A frame is wanted for the motor that works an underwater gripper. Depths are from the gear housing's rear face, away from the gears. Angles run anticlockwise, seen from the circuit board's side.

- Gear housing and this frame share a 73.2 mm bore. Eight M2.5 screws on a 68.4 mm circle, the first at 0°, heads 4.5 mm across, pass through both into the hull.
- When the jaw is forced open, the gear housing pushes back with up to 10 kN, and these screws hold it.
- A sensor lead, 1.5 mm thick, passes at 33.2 mm radius and 112.5°, midway between two screws.
- Stator: 60 mm across, from 8.1 to 18.1 mm, with windings 4.5 mm beyond. Reaction torque about 0.6 N m.
- Rotor bearings 20 × 27 × 4 mm start at 4.9 and 16.1 mm. A 0.8 mm snap ring, at 3.6 mm, holds them through a 0.5 mm spring.
- Circuit board: 50 mm across, seated at 24.9 mm; three M2 screws at 20.5 mm radius, at 30°, 155° and 270°. For tall capacitors under it, the frame must clear three 9 mm circles down to 21.6 mm: one at 20.7 mm radius and 90°, two at 19.8 mm radius, at 61° and 240°. The motor's leads rise to the board at 21 mm radius, from 194° to 222° and from 318° to 358°.
- Dry air. Build rate: 100 a year.

The thrust matters more than the motor's small torque. It ends under the screw heads, at 10 / 8 = 1.25 kN each, or about 120 MPa on the ring beneath a head, before preload. A 3 mm flange in 7075-T6 takes that, and the screws' clamp also holds the torque, so the cup needs no keys.

Behind the flange the wall shrinks to 63.2 mm outside, about 1.6 mm thick. This leaves room for the screw heads beside it. The stator slides in from the gear side and stops on a small inner lip. A 2.2 mm hole in the flange passes the sensor lead.

Three spokes bridge the windings with 0.6 mm to spare and carry the circuit board. They also hold a floor disc with a hollow 20 mm axle for the rotor's bearings. Milling the axle and stator seat in one piece leaves no joint between them to spoil the air gap.

The part in CadQuery (millimetres):

```python
"""Jaw motor cup. The gear housing's rear face is at z = 27.1, and z rises away from the gears."""

import math
import cadquery as cq

GEAR_W = 7.5  # the gripper's own gears are planetary; this one only sets where the motor stands
MOTOR_R, STACK, AIR_R = 30, 10, 21.5
TURNS = 4.5  # height of the end turns
SEAT_R = 36.6  # the bore round the motor cup's flange
CUP_Z = 27.1
SEAT_Z = 30.1  # the back of that flange, on which the screw heads bear
FIT = 0.02
SLIP = 0.005
GLUE = 0.025
SPLINE_Z = 22
MAGNET_OVER = 2
AXLE_R = 10
AXLE_BORE_R = 8.8
AXLE_SHOULDER_R = 11
ROTOR_BEARING_W = 4
CLIP_R = 9.6
CLIP_T = 0.8
SPRING_T = 0.5
CUP_WALL, CUP_FLOOR, CUP_FLOOR_R, SPOKE_RISE, SPOKE_FILLET = 1.6, 1.7, 20, 1, 3.05
KEY_D = 6  # the width of the spokes
POST_H = 2.6
POST_PCR = 20.5
POST_ANGLES = (30, 155, 270)
BOARD_ROOM_R = 25.4
CAPACITORS, CAPACITOR_ROOM = ((0, 20.7), (9.6, 17.3), (-9.9, -17.1)), (9, 0.7)  # the tall ones under a driver board; diameter and depth of their pockets in the cup's floor
GEAR_SCREWS = 8
GEAR_PCR = 34.2
SENSOR_WAY_D, SENSOR_WAY_ANGLE, SENSOR_WAY_R = 2.2, 112.5, 33.2  # for its lead, past the gear
CLEARANCE = 2.7  # for M2.5

face_z = SPLINE_Z + GEAR_W - 1  # where wave generator and rotor shaft meet
stack_end = SPLINE_Z + GEAR_W + 5.7 + STACK
cup_r = MOTOR_R + CUP_WALL
rim_z = stack_end + 1.5
floor_z = stack_end + MAGNET_OVER + 0.5
floor_top = floor_z + CUP_FLOOR
roof_z = stack_end + TURNS + 0.6  # of the spokes over the end turns
board_z = floor_top + POST_H
front_bearing_z = face_z + 3.5
rear_bearing_z = stack_end + MAGNET_OVER - ROTOR_BEARING_W


def polar(r, angle):
    return r * math.cos(math.radians(angle)), r * math.sin(math.radians(angle))


def turned(corners):
    """A section of (radius, z) corners, revolved about z."""
    return cq.Workplane("XZ").polyline(corners).close().revolve(360, (0, 0), (0, 1))


def holes(z, points, d, depth):
    """Holes down from z."""
    return cq.Workplane("XY", origin=(0, 0, z)).pushPoints(points).circle(d / 2).extrude(-depth)


def ribs(start, end, z, height):
    """Three round-ended ribs between two radii."""
    width = KEY_D - FIT
    outline = cq.Workplane("XY", origin=(0, 0, z))
    for angle in POST_ANGLES:
        outline = outline.pushPoints([polar((start + end) / 2, angle)]).slot2D(end - start + width, width, angle)
    return outline.extrude(height)


def cup_section():
    flange = SEAT_R - FIT
    return [(MOTOR_R + GLUE, CUP_Z), (flange, CUP_Z), (flange, SEAT_Z), (cup_r, SEAT_Z), (cup_r, rim_z),
            (MOTOR_R - 1, rim_z), (MOTOR_R - 1, stack_end), (MOTOR_R + GLUE, stack_end)]


def axle_section():
    r, tip, clip, shoulder = AXLE_R - SLIP, face_z + 1.4, front_bearing_z - SPRING_T - CLIP_T, rear_bearing_z + ROTOR_BEARING_W
    return [(AXLE_BORE_R, tip), (r - 0.3, tip), (r, tip + 0.3),
            (r, clip), (CLIP_R, clip), (CLIP_R, clip + CLIP_T), (r, clip + CLIP_T),
            (r, shoulder), (AXLE_SHOULDER_R, shoulder), (AXLE_SHOULDER_R, floor_top), (AXLE_BORE_R, floor_top)]


inner, outer = AIR_R + 0.6, MOTOR_R - 1  # the room for the end turns
leg_r, spoke_top = cup_r - KEY_D / 2 - 0.1, board_z + SPOKE_RISE

spokes = ribs(POST_PCR, leg_r, rim_z, spoke_top - rim_z)
floor = (
    cq.Workplane("XY", origin=(0, 0, floor_z))
    .circle(CUP_FLOOR_R)
    .extrude(CUP_FLOOR)
    .union(ribs(POST_PCR - 6, leg_r, floor_z, CUP_FLOOR))
    .edges("|Z")
    .filter(lambda e: abs(math.hypot(e.Center().x, e.Center().y) - CUP_FLOOR_R) < 0.01 and abs(e.Center().y) > 0.01)
    .fillet(SPOKE_FILLET)
)
turns_room = turned([(0, rim_z), (outer, rim_z), (outer, roof_z), (inner, roof_z), (inner, floor_z), (0, floor_z)])

result = (
    spokes.union(floor)
    .cut(turns_room)
    .cut(holes(spoke_top, [(0, 0)], 2 * BOARD_ROOM_R, SPOKE_RISE))
    .cut(holes(spoke_top, [(0, 0)], 2 * AXLE_BORE_R, spoke_top - floor_z))
    .cut(holes(floor_top, CAPACITORS, *CAPACITOR_ROOM))
    .union(turned(cup_section()))
    .union(turned(axle_section()))
    .cut(holes(board_z, [polar(POST_PCR, a) for a in POST_ANGLES], 2, board_z - floor_z))
    .cut(holes(SEAT_Z, [polar(GEAR_PCR, n * 360 / GEAR_SCREWS) for n in range(GEAR_SCREWS)], CLEARANCE, SEAT_Z - CUP_Z))
    .cut(holes(SEAT_Z, [polar(SENSOR_WAY_R, SENSOR_WAY_ANGLE)], SENSOR_WAY_D, SEAT_Z - CUP_Z))
)
```
